- Left wall of a spray chamber; it also carries the lifting hood's linkage on that side.
- Datum: outside, at the cabinet's lower front corner. x goes inward, y rearward, z up.
- Edges to meet: the floor's upturned side, 25 mm high from y = 24 back; the 1.5 mm front band, up to z = 103; the back wall at y = 437; the roof at z = 452.
- The hood shuts on a 45 degree plane that rises from y = 26, z = 103. Its seal is 11 mm wide, centred at x = 23.5, and a drip lip hangs at x = 36.
- Four linkage pins with 8 mm spigots, at (y, z) = (370, 272), (345, 372), (343.5, 328.8) and (385, 57). A box on the inside holds each pin again, 20 mm from the wall.
- A gas spring pushes with 180 N on the last pin, 47 mm from the wall.
- Water-based spray at 45 °C.
- 3,000 a year.

This wall has to close the chamber, offer the hood a sealing face and place four pins. One sheet of 1 mm DC01 does all three, cut by laser and folded once, then welded in and powder coated against the spray.

The sloping front edge is folded inward as a 30 mm flange. The seal reaches to x = 29, so it lies wholly on the flange, and the drip lip hangs 6 mm clear of its edge. The fold also stiffens what would be a long free edge.

The outline follows the neighbours. In front it runs down to the cabinet's underside; from y = 24 back it starts at z = 25, on top of the floor's upturned side.

The pin holes are 8.1 mm and cut together with the outline, so they locate the linkage without a jig. Thin sheet shouldn't take the spring's push in bending, so the box bears 180 x 47 / 20 = 420 N and the wall 240 N, both in their planes.

CAD program (build123d, mm):

```python
"""Cabinet side left."""

import math
from build123d import *

SKIN = 1.0  # cabinet, door, covers, tank
FRAME_SHEET = 1.5  # supports, cabinet front, tray, grate, tank ends
DEPTH = 438
FLOOR_Z = 903
CHAMBER_H = 452
RIM_H = 103
RIM_W = 30  # flange round the opening
SLOPE = 45  # the side walls' front edge, degrees
SLOPE_Y = 26  # where it leaves the rim
SEAM_H, SEAM_Y = 25, 24  # the floor's upturned sides, on which the side walls are welded
ROOF_Y = SLOPE_Y + (CHAMBER_H - RIM_H) / math.tan(math.radians(SLOPE))
FRONT_PIVOT, FRONT_EYE = (370, 1175), (60, 1070)
REAR_PIVOT = (345, 1275)
HOOD_SWING = 67  # of the front rods
STRUT_FOOT = (385, 960)
ROD_W = 20
PIN_SEAT = 8.1
STOP_ARM = 60
BUFFER_D = 16
X, Y, Z = Vector(1, 0, 0), Vector(0, 1, 0), Vector(0, 0, 1)


def sin(degrees):
    return math.sin(math.radians(degrees))


def cos(degrees):
    return math.cos(math.radians(degrees))


def tan(degrees):
    return math.tan(math.radians(degrees))


def setback(t, angle=90):
    """From the outside corner of a bend to the end of its flats."""
    return 2 * t * tan(angle / 2)


def plate(face, outline, t, radius=0, mode=Mode.ADD):
    """A flat of thickness t on a plane, with rounded corners if a radius is given."""
    with BuildSketch(face) as flat:
        with BuildLine():
            Polyline(*outline, close=True)
        make_face()
        if radius:
            fillet(flat.vertices(), radius)
    extrude(flat.sketch, amount=t, dir=face.z_dir, mode=mode)


def fold(face, a, b, t, angle=90):
    """A bend on the edge a to b of a flat; it runs on to the left, and up for a positive angle. Gives the plane of the next flat."""
    start, end = face.from_local_coords(a), face.from_local_coords(b)
    along = (end - start).normalized()
    hinge = Axis(start + face.z_dir * (2 * t if angle > 0 else -t), along if angle > 0 else -along)
    with BuildSketch(Plane(start, along, along.cross(face.z_dir))) as edge:
        Rectangle((end - start).length, t, align=Align.MIN)
    revolve(edge.sketch, hinge, abs(angle))
    turn = Axis((0, 0, 0), hinge.direction)
    return Plane(hinge.position + (start - hinge.position).rotate(turn, abs(angle)), along, face.z_dir.rotate(turn, abs(angle)))


def flange(face, a, b, t, depth, mitres=(0, 0), angle=90):
    """A square flange, depth high outside, its ends cut back by the mitre angles. Gives its plane."""
    side, length, flat = fold(face, a, b, t, angle), math.dist(a, b), depth - 2 * t
    plate(side, [(0, 0), (length, 0), (length - flat * tan(mitres[1]), flat), (flat * tan(mitres[0]), flat)], t)
    return side


def at(point, z_dir=Z, x_dir=None):
    """A place: its origin, and where its own z and x point."""
    return Plane(point, x_dir or (Y if abs(Vector(z_dir).X) > 0.9 else X), z_dir).location


def holes(points, d, along=Z, length=12):
    """Holes through a wall, each centred on its point."""
    with Locations(*[at(p, along) for p in points]):
        Cylinder(d / 2, length, mode=Mode.SUBTRACT)


def on_front_rod(along, aside, turn):
    """(y, z) of a point beside the line of a front rod, turned about its pivot."""
    way = math.degrees(math.atan2(FRONT_EYE[1] - FRONT_PIVOT[1], FRONT_EYE[0] - FRONT_PIVOT[0])) + turn
    return FRONT_PIVOT[0] + along * cos(way) + aside * sin(way), FRONT_PIVOT[1] + along * sin(way) - aside * cos(way)


def stop_place():
    """The pin against which a front rod lies when the hood is up."""
    return on_front_rod(STOP_ARM, (ROD_W + BUFFER_D) / 2, -HOOD_SWING)


def wall_pins():
    return FRONT_PIVOT, REAR_PIVOT, stop_place(), STRUT_FOOT


def make_cabinet_side_right():
    """Origin: on its outside, at the cabinet's lower front corner."""
    face, s = Plane((0, 0, 0), Z, -X), setback(SKIN)
    low, high = (RIM_H, SLOPE_Y + s / sin(SLOPE)), (CHAMBER_H, ROOF_Y + s / sin(SLOPE))
    first, last = low, (high[0] - (s + SKIN / 2) * sin(SLOPE), high[1] - (s + SKIN / 2) * cos(SLOPE))
    with BuildPart() as side:
        plate(face, [(0, FRAME_SHEET), (RIM_H, FRAME_SHEET), low, high, (CHAMBER_H, DEPTH - SKIN), (SEAM_H, DEPTH - SKIN), (SEAM_H, SEAM_Y), (0, SEAM_Y)], SKIN)
        flange(face, last, first, SKIN, RIM_W)
        holes([(0, y, z - FLOOR_Z) for y, z in wall_pins()], PIN_SEAT, X)  # they locate the pins, and are plug welded flush
    return side.part


piece = make_cabinet_side_right()
about = Plane.YZ

with BuildPart() as other:
    add(piece)
    mirror(about=about, mode=Mode.REPLACE)

result = other.part
```
